On our bag gripper an air cylinder swings a fork open and shut by turning its shaft. Design the lever between them; there are two forks, so 800 levers a year.

The shaft is 35 mm, with a 10 mm wide key that stands 3 mm out. Between its neighbours on the shaft you have 85 mm. The cylinder's clevis has a 20.3 mm gap and a 20 mm pin, which needs a bush, 23 mm outside.

A stroke of 80 mm must turn the fork by 35°. With the fork shut, the pin lies 70° round from the key; the cylinder pushes square to the 90° line. On its way up, the lever passes through a 28 mm wide slot in the gripper's deck.

A bag swung hard puts 400 N m on the shaft, back and forth, about a thousand times an hour. Play would soon hammer the key loose. The air is full of dust.

Stroke and angle fix the length: 80 / (2 × sin 17.5°) = 133 mm. Hub, web and eye differ in thickness, so ductile iron is sand-cast to shape, then bored and broached.

Reversing load is the real problem. The hub is slit by 2 mm, and two M8 screws clamp it on the shaft, so there is no play for the key to hammer in. The key alone would see 400,000 / 17.5 / (3 × 60) = 127 MPa on its flank; the clamp's friction takes part of that. This is why the hub is 60 mm long, which still leaves room in the 85.

The web is 16 mm thick and passes the slot with 6 mm each side. At the hub it is about 52 mm deep, and 3 kN on a 101 mm arm bends it with 42 MPa.

The eye is 20 mm wide for the clevis, and 40 mm across round a 23 mm reamed hole for the bush.

CAD program (CadQuery, mm):

```python
"""Fork lever."""

from math import asin, atan2, cos, hypot, pi, radians, sin
import cadquery as cq

DRAFT = 1.5
LEAD_IN = 1
CLEARANCE = {3: 3.4, 4: 4.5, 5: 5.5, 6: 6.6, 8: 9, 10: 11, 12: 13.5, 14: 15.5, 16: 17.5, 20: 23}
COUNTERBORE = {8: 14.5, 12: 20, 16: 26}
FORK_SHAFT_D = 35
FORK_KEY = 10
FORK_KEYWAY = 3.3
FORK_HUB_R, HUB_EAR, HUB_SLIT, HUB_SCREW_AT = 32, 38, 2, 27
LEVER = 133
LEVER_ANGLE = 70
LEVER_HUB = 60
LEVER_WEB = 16
CLEVIS_EYE_R = 20
BUSH_D = 23
BUSH_LENGTH = 20


def polar(radius, angle):
    return radius * cos(radians(angle)), radius * sin(radians(angle))


def belt(circles):
    """The outline of a belt laid anticlockwise round circles (x, y, radius)."""
    ways = [atan2(b[1] - a[1], b[0] - a[0]) - asin((b[2] - a[2]) / hypot(b[0] - a[0], b[1] - a[1])) for a, b in zip(circles, circles[1:] + circles[:1])]
    outline = cq.Workplane("XY")
    for k, (x, y, radius) in enumerate(circles):
        wrap = (ways[k] - ways[k - 1]) % (2 * pi)
        start, middle, end = [(x + radius * sin(ways[k - 1] + wrap * t), y - radius * cos(ways[k - 1] + wrap * t)) for t in (0, 0.5, 1)]
        outline = outline.lineTo(*start) if k else outline.moveTo(*start)
        outline = outline.threePointArc(middle, end)
    return outline.close()


LEVER_EYE = polar(LEVER, LEVER_ANGLE)
HUB_OUTLINE = [(0, 0, FORK_HUB_R), (4 - HUB_EAR, FORK_HUB_R - 10, 4), (4 - HUB_EAR, 4 - FORK_HUB_R, 4)]
LEVER_SCREWS = [(0, side * LEVER_HUB / 4) for side in (-1, 1)]


def fork_lever_skin():
    """The casting, drafted both ways from the parting at its middle."""
    hub = belt(HUB_OUTLINE).extrude(LEVER_HUB / 2, taper=DRAFT)
    web = (
        belt([(0, 0, FORK_HUB_R - 3), (*LEVER_EYE, CLEVIS_EYE_R - 3)])
        .extrude(LEVER_WEB / 2, taper=DRAFT)
        .faces(">Z")
        .edges()
        .fillet(3)
    )
    eye = cq.Workplane("XY").pushPoints([LEVER_EYE]).circle(CLEVIS_EYE_R).extrude(BUSH_LENGTH / 2, taper=DRAFT)
    return hub.union(web).union(eye).mirror("XY", union=True)


# Shaft bore with its lead-in, and the bush bore
part = (
    fork_lever_skin()
    .faces(">Z")
    .workplane(origin=(0, 0, LEVER_HUB / 2))
    .cskHole(FORK_SHAFT_D + 0.02, FORK_SHAFT_D + 0.02 + 2 * LEAD_IN, 90)
    .pushPoints([LEVER_EYE])
    .hole(BUSH_D)
)

# Keyway and clamping slit
keyway = cq.Workplane("XY").box(FORK_SHAFT_D / 2 + FORK_KEYWAY, FORK_KEY, LEVER_HUB, centered=(False, True, True))
slit = cq.Workplane("XY").box(HUB_EAR, HUB_SLIT, LEVER_HUB).translate((-HUB_EAR / 2, 0, 0))
part = part.cut(keyway).cut(slit)

# Clamping screws: clearance as far as the slit, tapped beyond it
result = (
    part.copyWorkplane(cq.Workplane("XZ", origin=(-HUB_SCREW_AT, -FORK_HUB_R, 0)))
    .pushPoints(LEVER_SCREWS)
    .cboreHole(CLEARANCE[8], COUNTERBORE[8], 2, FORK_HUB_R)
    .pushPoints(LEVER_SCREWS)
    .hole(8, 2 * FORK_HUB_R - 2)
)
```
